- Joins two half shells of a drone's front boom arm and holds them round its tube. Datum: the tube's axis; y aft, z up.
- Tube: 25 mm, from y −570 aft. It carries the flight loads.
- Shells: 1.15 thick, meeting at z = 0. Outside half widths: 46 at y −536, 38 at −480, 30 at −430, 27 from −340 to −250; domed nose ending at −612.
- Another insert fills the arm aft of y −220.
- Motor mounts on the tube at y −557 and −515 have lugs whose undersides are at least 11.7 above the axis, with their 2° lean. Screws at x ±19 go up through the lugs from below; their heads hang down to 8.7 above the axis and reach out to x 22.2.
- It seats the motor's connector, 8 × 18 × 12 long, at x 28, with its mating face at y −523 looking forward. The plug is pushed in by hand.
- Three 3.5 mm leads run aft from it, at x 19 from y −476.
- Two per aircraft, 120 a year.

Thin shells glued edge to edge would have almost no bond, so they need a lap behind the seam. The same piece can centre them on the tube and hold the connector. That shape has walls in every direction, so I sinter it in PA12.

Two strips, 1 mm thick, follow the shells' inside and reach 7 mm above and below the seam. A 0.15 mm gap is left for glue. They run forward from y −221, 1 mm short of the next insert, and meet round the nose at y −610. If they stopped at y −598, about 60 mm of seam round the nose would have no lap and be glued only edge to edge. The nose curves in above and below the seam, which thins the strips there to about 0.8 mm at their edges. As they close the front, the motor mounts go between them from above before the tube is pushed through.

Three formers, at y −470, −345 and −223, sit on the tube with a 25.2 mm bore. Each is only a 2.5 mm wide rim, an upright bar and a hub, so the leads pass between hub and rim.

The connector's pocket has 0.1 mm of play and an end wall, slotted for the leads, that takes the push of the plug. Its top is 10.2 mm above the axis, at least 1.5 mm lower than the lugs. The screws' heads hang lower than its top, and its side, at x 22.9, clears them by 0.7 mm.

The part in CadQuery (millimetres):

```python
"""Front arm liner. Two strips that both shells lap onto, formers that hold them on the tube, and the seat of the motor's socket"""

import math
import cadquery as cq

BOND = 0.1  # glue line
ROTOR_Y = 536
BOOM_NOSE = 76
BOOM_WALL = 1.15
FRONT_ARM = ((-ROTOR_Y, 46, -18, 22), (-520, 45, -18, 22), (-480, 38, -18, 23), (-430, 30, -19, 25), (-340, 27, -19, 27), (-250, 27, -20, 28), (-200, 29, -20, 32), (-158, 33, -21, 43))  # y, half width, bottom, top
ARM_TUBE = 25
PHASE_PLUG = (8, 18, 12)
ARM_LINER = (-612, -221, (-470, -345, -223))  # ends and formers; the front arm's strips meet round its nose
ARM_LAP, ARM_LAP_T = 7, 1
LEADS_X = 28
MOTOR_PLUG_Y = 13


def block(x0, x1, y0, y1, z0, z1):
    """A pad or pocket between these faces."""
    return cq.Workplane("XY").box(x1 - x0, y1 - y0, z1 - z0, centered=False).translate((x0, y0, z0))


def along_y(d, y0, y1):
    """A round boss or hole on the tube's axis."""
    return cq.Workplane("XZ", origin=(0, y1, 0)).circle(d / 2).extrude(y1 - y0)


def steps(a, b, count):
    return [a + (b - a) * k / count for k in range(count + 1)]


def faired(rows, s):
    """The row at s on natural cubic splines through the rows, as a batten would lie."""
    knots, count = [row[0] for row in rows], len(rows)
    h = [b - a for a, b in zip(knots, knots[1:])]
    k = min(max(sum(knot <= s for knot in knots) - 1, 0), count - 2)
    b = (s - knots[k]) / h[k]
    a, out = 1 - b, []
    for values in list(zip(*rows))[1:]:
        bend, carry = [0.0] * count, [0.0] * count
        for i in range(1, count - 1):
            pivot = 2 * (h[i - 1] + h[i]) - h[i - 1] * carry[i - 1]
            carry[i] = h[i] / pivot
            bend[i] = (6 * ((values[i + 1] - values[i]) / h[i] - (values[i] - values[i - 1]) / h[i - 1]) - h[i - 1] * bend[i - 1]) / pivot
        for i in range(count - 2, 0, -1):
            bend[i] -= carry[i] * bend[i + 1]
        out.append(a * values[k] + b * values[k + 1] + ((a ** 3 - a) * bend[k] + (b ** 3 - b) * bend[k + 1]) * h[k] ** 2 / 6)
    return out


def bezier(poles, t):
    while len(poles) > 1:
        poles = [a + (b - a) * t for a, b in zip(poles, poles[1:])]
    return poles[0]


def boom_size(rows, y, wall=0.0):
    """Half width, bottom and top at y; the front arm ends in a dome."""
    w, bottom, top = faired(rows, max(y, -ROTOR_Y))
    dome = math.sqrt(max(1 - (min(y + ROTOR_Y, 0) / (BOOM_NOSE - wall)) ** 2, 0))
    return (w - wall) * dome, (bottom + wall) * dome, (top - wall) * dome


def boom_poles(w, high):
    return [complex(w, 0), complex(w, 0.68 * high), complex(0.68 * w, high), 1j * high]


def boom_run(rows, y, side, wall=0.0):
    w, bottom, top = boom_size(rows, y, wall)
    quarter = [bezier(boom_poles(w, top if side > 0 else bottom), t) for t in steps(0, 1, 6)]
    return [cq.Vector(p.real, y, p.imag) for p in quarter] + [cq.Vector(-p.real, y, p.imag) for p in quarter[-2::-1]]


def boom_ring(rows, y, wall=0.0):
    runs = boom_run(rows, y, 1, wall), boom_run(rows, y, -1, wall)[::-1]
    return cq.Wire.assembleEdges([cq.Edge.makeSpline(run, parameters=list(range(len(run)))) for run in runs])


def boom_stations(y0, y1, wall=0.0):
    dome = [-ROTOR_Y - (BOOM_NOSE - wall) * math.cos(math.radians(a)) for a in (5, 12, 20, 30, 41, 53, 65, 77)] if y0 < -ROTOR_Y else []
    y0 = max(y0, -ROTOR_Y)
    return dome + steps(y0, y1, max(4, round((y1 - y0) / 18)))


def boom_body(rows, y0, y1, wall=0.0):
    return cq.Solid.makeLoft([boom_ring(rows, y, wall) for y in boom_stations(y0, y1, wall)])


(y0, y1, formers), rows, (w, h, length), glued = ARM_LINER, FRONT_ARM, PHASE_PLUG, BOOM_WALL + 0.15
seat = (LEADS_X, MOTOR_PLUG_Y - ROTOR_Y, 0)

liner = block(-60, 60, y0, y1, -ARM_LAP, ARM_LAP).cut(
    cq.Workplane(obj=boom_body(rows, y0 - 2, y1 + 2, glued + ARM_LAP_T))
)
for y in formers:
    # open for the phase leads
    opening = cq.Workplane("XZ").newObject([boom_ring(rows, y, glued + 2.5)]).toPending().extrude(1, both=True)
    former = (
        block(-60, 60, y - 0.75, y + 0.75, -40, 60)
        .cut(opening)
        .union(block(-4, 4, y - 0.75, y + 0.75, -40, 60))
        .union(along_y(ARM_TUBE + 3, y - 2, y + 2))
    )
    liner = liner.union(former)

result = (
    liner
    .union(block(-w / 2 - 1.1, 30, 0, length + 1.5, -h / 2 - 1.2, h / 2 + 1.2).translate(seat))
    .intersect(cq.Workplane(obj=boom_body(rows, y0 - 2, y1 + 2, glued)))
    .cut(block(-w / 2 - BOND, w / 2 + BOND, 0, length, -h / 2 - BOND, h / 2 + BOND).translate(seat))
    .cut(block(-2.5, 2.5, 0, length + 2, -7.5, 7.5).translate(seat))
    .cut(along_y(ARM_TUBE + 0.2, y0 + 20, y1))
)
```
